- Where a robot's harness leaves the guide tube in its waist, something must grip the leads, so that their ±240° of twist stays in the tube.
- Tube: bore Ø25, open at the top. A 6.2 wide window, centred 7 below the end, opens half its wall.
- A nylon tie, 4.8 wide, goes round the tube at that window.
- Leads: twelve of Ø4, one of them an air tube, in a block of three by four, 4.2 apart. One earth wire of Ø2.5 lies beside a row of four, 7.56 from the block's centre.
- Ten of the leads already carry plugs, of 8 × 10 or 5 × 11.
- Greasy leads; indoors.
- Room: the top 19 of the tube.
- One per robot, 1,000 a year.

The plugs are larger than the leads, so the last ones would not pass a closed bush already filled with leads. This one has a 0.5 slit: it is opened, laid round the bundle and pushed into the tube.

It is moulded in NBR, which stands the grease. The cavity carries a pin for the opening and a fin for the slit, so nothing is cut afterwards.

The opening follows the whole bundle, 12.4 by 16.6 with a bulge for the earth wire. About 3 of rubber remains outside the corner leads.

Outside it is Ø25.2 for a light press in the 25 bore, with a small taper at the end that goes in first. At 13 long it extends past both edges of the window. The bore closes the slit, as 0.2 off the diameter takes 0.63 off the girth. The tie presses the rubber onto the leads, and is drawn only until they hold, so that the air tube stays open. The mouth that faces down the tube is rounded 0.8, because the leads flex there.

The part in OpenSCAD (millimetres):

```openscad
// Slit bush that grips the harness in the waist's guide tube. It is drawn upside down: z = 0 is the mouth that faces down the tube, and the end at z = -13 lies level with the tube's top.

$fn = 96;

SIZE_25_BORE = 29;
CABLE_D = 4;
EARTH_D = 2.5;
LANE = 4.2;
EARTH_ROW = 1.8;
J1_TUBE_WALL = 1.5;
BUSH_LENGTH = 13;
BUSH_SLIT = 0.5;
BUSH_GRIP = 0.1;
MOUTH_FILLET = 0.8;
FILLET_STEPS = 12;
eps = 0.01;

// The corner leads of a bundle of so many across x and along y, as discs [x, y, radius].
function bundle(across, along) = [
    for (c = [[1, 1], [-1, 1], [-1, -1], [1, -1]])
        [c[0] * (across - 1) * LANE / 2, c[1] * (along - 1) * LANE / 2, CABLE_D / 2]
];

inside = SIZE_25_BORE / 2 - 0.5 - J1_TUBE_WALL;
leads = concat([[EARTH_ROW * LANE, 0, EARTH_D / 2]], bundle(3, 4));

r = inside + BUSH_GRIP;

// A band round the leads that widens from one [grow, z] to the next, then runs straight out of the mouth.
module band(low, high) {
    hull()
        for (lead = leads)
            translate([lead[0], lead[1], 0])
                rotate_extrude()
                    polygon([
                        [0, low[1]],
                        [lead[2] + low[0], low[1]],
                        [lead[2] + high[0], high[1]],
                        [lead[2] + high[0], eps],
                        [0, eps]
                    ]);
}

// A point [grow, z] on the rounded edge of the mouth, from the bore (0) to the end face (90).
function mouth(angle) = MOUTH_FILLET * [1 - cos(angle), sin(angle) - 1];

module harness_hole() {
    band([0, -BUSH_LENGTH - eps], mouth(0));
    for (k = [0 : FILLET_STEPS - 1])
        band(mouth(90 * k / FILLET_STEPS), mouth(90 * (k + 1) / FILLET_STEPS));
}

module bush() {
    difference() {
        rotate_extrude()
            polygon([[0, -BUSH_LENGTH], [r, -BUSH_LENGTH], [r, -1], [r - 0.3, 0], [0, 0]]);
        harness_hole();
        translate([-BUSH_SLIT / 2, 0, -BUSH_LENGTH - eps])
            cube([BUSH_SLIT, 2 * r, BUSH_LENGTH + 2 * eps]);
    }
}

bush();
```
